Each landing leg of a 26 kg spraying drone is bolted up against the thin floor of the centre box, and this part must carry the leg's bending moment on to the deck above. It stands on the floor's top face, the datum. The deck lies from 60 to 61.5 mm above it, with a 16.2 mm hole in line. An M6 x 50 cap screw, its head 10 mm across, goes in from above with its key; the leg's thread starts 32.5 mm below the datum and needs at least 12 mm of engagement. With the machine's weight on one skid, the moment is 7.3 N m; allow three times that for a hard landing. Spray and rinsing water reach the deck, so a ribbed plug for a 13 mm bore, with a flat head 18 mm across, closes the post from above. 1,200 parts are needed a year.

A moment needs two supports, so the post stands on the floor and fits into the deck's hole. Over about 61 mm, 7.3 N m becomes a sideways push of 120 N at the deck.

It is turned from 6061-T6 bar, 16 mm across and 61.5 mm long, so that it ends flush with the deck's top. A 13 mm bore from above takes the screw's head and key. The remaining tube has a section modulus of 227 mm³, which gives 7,300 / 227 = 32 MPa, or 96 MPa in a hard landing; 6061-T6 stands over twice that.

The bore stops 4 mm above the foot, and that floor is the screw's seat. The screw then has 50 − 4 − 32.5 = 13.5 mm in the leg's thread. A small chamfer at the top leads the post into the deck, and anodising protects it from the spray. The bore alone would be a cup that holds water round the screw; the plug closes it, and its 18 mm head also covers the gap in the deck's 16.2 mm hole.

The part in CadQuery (millimetres):

```python
"""Leg post."""

import cadquery as cq

CLEAR = {3: 3.4, 4: 4.5, 5: 5.5, 6: 6.6}  # clearance holes, ISO 273 medium
EDGE_BREAK = 0.3
BOX_Z = 457
BOX_INSIDE = 60
PLATE_T = 1.5
FLOOR_Z = BOX_Z + PLATE_T
ROOF_Z = FLOOR_Z + BOX_INSIDE
DECK_Z = ROOF_Z + PLATE_T
LEG_POST_D = 16
LEG_POST_BORE = 13
LEG_POST_FLOOR = 4

length = DECK_Z - FLOOR_Z
post = (
    cq.Workplane("XY")
    .circle(LEG_POST_D / 2)
    .extrude(length)
    .faces(">Z")
    .edges()
    .chamfer(EDGE_BREAK)
    .faces(">Z")
    .workplane(origin=(0, 0, length))
    .cboreHole(CLEAR[6], LEG_POST_BORE, length - LEG_POST_FLOOR)
)

result = post
```
